On a camera's sliding lens carriage, a small sprung lever turns on this pivot. It must stay free for the life of the camera and is never taken apart.

- Lever: 1 mm thick, with a 3.16 mm hole; it lies on the deck and swings 11 degrees.
- Deck: steel, 1.2 mm thick, with a 2.1 mm hole that may be opened out from below.
- Under the deck, right below this hole, runs the track, only 0.05 mm away. The carriage slides along it, so nothing may project there.
- Load: the lever's spring and clamp together press sideways with 32 N, and tilt the lever so that it lifts with about 10 N.

One is used in each camera, 20,000 a year.

With 0.05 mm to the track, an ordinary riveted tail is ruled out; it has to end flush. The 2 mm shank is therefore set into a countersink in the deck's underside, where it fills a cone 3.1 mm across.

The lever must not be squeezed when the tail is set. A 3 mm shoulder takes that pressure: it stands on the deck and is 1.1 mm high, so the 1 mm lever keeps 0.1 mm of play under the head, and 0.08 mm all round the shoulder. The 5 mm head overlaps the lever's hole by nearly 1 mm all round and holds it against the lift.

Sideways, 32 N acts about 0.55 mm above the deck. That is 18 N mm, or 22 MPa in the 2 mm shank.

The piece is cold headed from soft steel wire, which forms head and shoulder without cutting and still lets the tail flow into the cone. It is nickelled.

CAD program (FreeCAD, mm):

```python
"""Clamp rivet."""

import FreeCAD as App
import Part
from FreeCAD import Vector

STRIP = 1
RIVET_D = 2
SHOULDER_D = 3
FLUSH_D = 3.1
FLUSH_DEPTH = 0.5
DECK_T = 1.2


def turned(*corners):
    """A solid of revolution from (diameter, z) corners."""
    points = [Vector(d / 2, 0, z) for d, z in corners]
    profile = Part.Face(Part.makePolygon(points + points[:1]))
    return profile.revolve(Vector(0, 0, 0), Vector(0, 0, 1), 360)


def flush_rivet(t, *head):
    """A stud on a sheet's face at z = 0, its tail set flush in a countersink."""
    return turned((0, -t), (FLUSH_D, -t), (RIVET_D, FLUSH_DEPTH + 0.05 - t), (RIVET_D, 0), *head, (0, head[-1][1]))


t = DECK_T

neck = STRIP + 0.1
top = neck + 0.7

rivet = flush_rivet(t, (SHOULDER_D, 0), (SHOULDER_D, neck), (5, neck), (5, top))
rim = [e for e in rivet.Edges if e.CenterOfMass.z > top - 0.01]
result = rivet.makeFillet(0.3, rim)

Part.show(result)
```
